- Top plate of a small robot. It carries a turret of about 2.6 kg; a 10 g knock makes that 255 N. One a year.
- Datum: turret axis, y to the rear.
- Two beams below, threaded M4 at x = ±127, y = ±34 and ±95. Chassis plates at x = ±132 to ±135 rise past the deck in the middle and end at its underside from y = ±111 to ±180.
- Six turret posts at 76 mm radius. On each, an 8 mm roller runs inside the deck, between two 16 mm rollers set 3.2 mm apart.
- Turret drive: idler screw at (0, −110.25), 14 mm bearing at (0, −147.6), standoffs at (±50, −118) and (±50, −178.5). Two 40 × 20 mm servos hang through at 45°, outputs at (±32.6, −139.4).
- Battery, 23 × 90.5 mm, lifts out at (−100, 0). It stands in a tray below the deck, whose two strap ears rise through the same window: 95.5 mm over both along y, from x = −103.5 to −88.5.
- Cable tray screws: (−127, 151), (0, 133).
- A 20 mm switch, outside the turret's 164 mm sweep.

The rollers leave 3.2 mm between them, so a 3 mm plate can be the turret's race, with 0.2 mm of play. I laser-cut it from 6061-T6. A laser holds only about 0.1 mm, too coarse for the 14 mm bearing's press seat: that hole must be cut at 13.7 mm and reamed to 13.99. The model still has it at 13.99. The bore is 160.2 mm: 76 + 4 for the rollers, with 0.1 to spare on the radius.

The plate is 263.6 mm wide where it drops between the chassis plates and 270 at its ends, where it lies on them. Eight screws hold it to the beams.

The battery's window comes close to the bore and leaves a web of 7.6 mm. With the 10 g load I estimate 185 MPa in the plate, against a yield of about 270; that is still to be tested. So the truss pockets stay outside a 90 mm radius, and every screw keeps a boss.

The switch sits on an ear at (−156, 128), 202 mm from the axis. The servo openings clear the bodies by 1.5 mm all round. Each reaches out to x = ±63, so the truss pocket beside it starts at x = ±69, which leaves a rib of 6 mm. A pocket from x = ±56 would be broken into over 14 mm, with two sharp points of metal left. The pocket's rear corner is at y = −141; at y = −130 the rib to the next pocket would thin from 9 mm to 1.9.

CAD program (CadQuery, mm):

```python
"""Deck."""

import math
import cadquery as cq

T = 3
M4 = 4.3
BEARING_D = 14
SEAT = BEARING_D - 0.01
TUNNEL = 132  # inner face of an inner plate
INNER = TUNNEL + T
BATTERY = (23, 90.5, 113.5)
BATTERY_AT = (100, 82)
TRAY_WALL = 2
TRAY_PLAY = 0.5
SERVO_BODY = (40, 20)
SERVO_AXIS = 10
FINE, COARSE = 0.8, 1.5  # modules
SERVO_GEAR_TEETH = 60
DECK_END = 187
DECK_BEAM = (10, 200, 8)
DECK_BEAM_TOP = (-95, -34, 34, 95)
SWITCH_AT, SWITCH_D = (-156, 128), 20  # 202 from the turret's axis; the shooter sweeps 164
SERVO_POSTS = [(x, y) for x in (-50, 50) for y in (-178.5, -118)]
RING_TEETH, IDLER_TEETH, PINION_TEETH, CENTRE_TEETH, PINION_SHIFT = 112, 35, 14, 24, 0.4
IDLER_Y = -COARSE * (RING_TEETH + IDLER_TEETH) / 2  # idler and centre pinion carry the servos' torque down to the ring
PINION_Y = IDLER_Y - COARSE * ((IDLER_TEETH + PINION_TEETH) / 2 + 0.95 * PINION_SHIFT)
SERVO_BEARING = 14
STACK_R = 76
STACK_ROLLER = (8, 3)
TAKE_UP_SCREWS = [(-127, 151), (0, 133)]


def polar(radius, angle, about=(0, 0)):
    return about[0] + radius * math.cos(math.radians(angle)), about[1] + radius * math.sin(math.radians(angle))


def flipped(points):
    return [(-p[0], *p[1:]) for p in points]


def both(points):
    return [*points, *flipped(points)]


TURRET_SERVO = polar(FINE * (SERVO_GEAR_TEETH + CENTRE_TEETH) / 2, SERVO_BEARING, (0, PINION_Y))


def rounded_plate(width, height, radius):
    return cq.Workplane("XY").rect(width, height).extrude(T).edges("|Z").fillet(radius)


def pockets(cells, bosses=(), radius=3):
    """Truss pockets: each cell less the bosses (x, y, radius) round the holes, with its corners rounded."""
    tools = cq.Workplane("XY")
    for cell in cells:
        pocket = cq.Workplane("XY").polyline(cell).close().extrude(-T)
        for x, y, r in bosses:
            pocket = pocket.cut(cq.Workplane("XY").center(x, y).circle(r).extrude(-T))
        rim = pocket.faces(">Z").wires().toPending()
        tools = tools.add(rim.offset2D(-radius).offset2D(radius).extrude(T, combine=False))
    return tools


def holes(points, diameter):
    return cq.Workplane("XY").pushPoints(points).circle(diameter / 2).extrude(T)


def servo_window(centre, turn, tabs=0):
    """The opening for a standard servo whose output stands at centre."""
    window = rounded_plate(SERVO_BODY[0] + 1 + tabs, SERVO_BODY[1] + 1 + tabs, 1)
    return window.rotate((0, 0, 0), (0, 0, 1), turn).translate((*polar(-SERVO_AXIS, turn, centre), 0))


TRAY_INSIDE = [side + 2 * TRAY_PLAY for side in BATTERY[:2]]
TRAY_OUTSIDE = [side + 2 * TRAY_WALL for side in TRAY_INSIDE]
DECK_SCREWS = both([(TUNNEL - DECK_BEAM[0] / 2, y) for y in DECK_BEAM_TOP])
DECK_BORE = 2 * STACK_R + STACK_ROLLER[0] + 0.2
DECK_EARS = both([(44, -92)])

edge = TUNNEL - 0.2
half = [(INNER, -DECK_END), (INNER, -124), (edge, -124), (edge, 124), (INNER, 124), (INNER, DECK_END)]
cells = [
    [(69, -180), (114, -180), (69, -141)],  # leaves a rib of 6 beside the servo's opening
    [(128, -177), (128, -125), (58, -60), (38, -72), (48, -108), (59, -121)],
    [(4, 180), (123, 180), (40, 70), (4, 70)],
]
right = [[(124, -107), (121, -46), (72, -29), (58, -47)], [(121, -38), (121, 38), (76, 22), (76, -22)], [(127, 176), (121, 48), (72, 29), (44, 66)]]
left = [[(-124, -107), (-121, -57), (-68, -57)], [(-127, 176), (-121, 57), (-56, 57), (-44, 66)]]  # either side of the battery
small = [[(14, -169), (40, -169), (14, -153)], [(-9, -181), (9, -181), (14, -173), (-14, -173)], [(-8, -168), (8, -168), (8, -159), (-8, -159)]]
bosses = [(0, 0, 90), *[(*p, 7) for p in [*SERVO_POSTS, *DECK_EARS, *DECK_SCREWS, *TAKE_UP_SCREWS]]]

deck = (
    cq.Workplane("XY")
    .polyline([*half, *flipped(half)[::-1]])
    .close()
    .extrude(T)
    .edges("|Z")
    .edges("<Y or >Y")
    .fillet(4)
)
deck = deck.union(rounded_plate(44, 30, 6).translate((SWITCH_AT[0] + 6, SWITCH_AT[1], 0)))  # an ear for the main switch
deck = deck.cut(pockets([*cells, *map(flipped, cells), *right, *left], bosses))
deck = deck.cut(pockets([*small, flipped(small[0])], radius=2))
deck = deck.cut(rounded_plate(TRAY_INSIDE[0] + 0.6, TRAY_OUTSIDE[1] + 3, 1).translate((-BATTERY_AT[0], 0, 0)))
for way in (-1, 1):
    deck = deck.cut(servo_window((way * TURRET_SERVO[0], TURRET_SERVO[1]), 90 + way * 45, 2))
deck = deck.cut(holes([(0, 0)], DECK_BORE))
deck = deck.cut(holes([SWITCH_AT], SWITCH_D + 0.2))
deck = deck.cut(holes([(0, PINION_Y)], SEAT))
deck = deck.cut(holes([(0, IDLER_Y), *DECK_SCREWS, *DECK_EARS, *SERVO_POSTS, *TAKE_UP_SCREWS, *both([(38, -179)])], M4))

result = deck
```
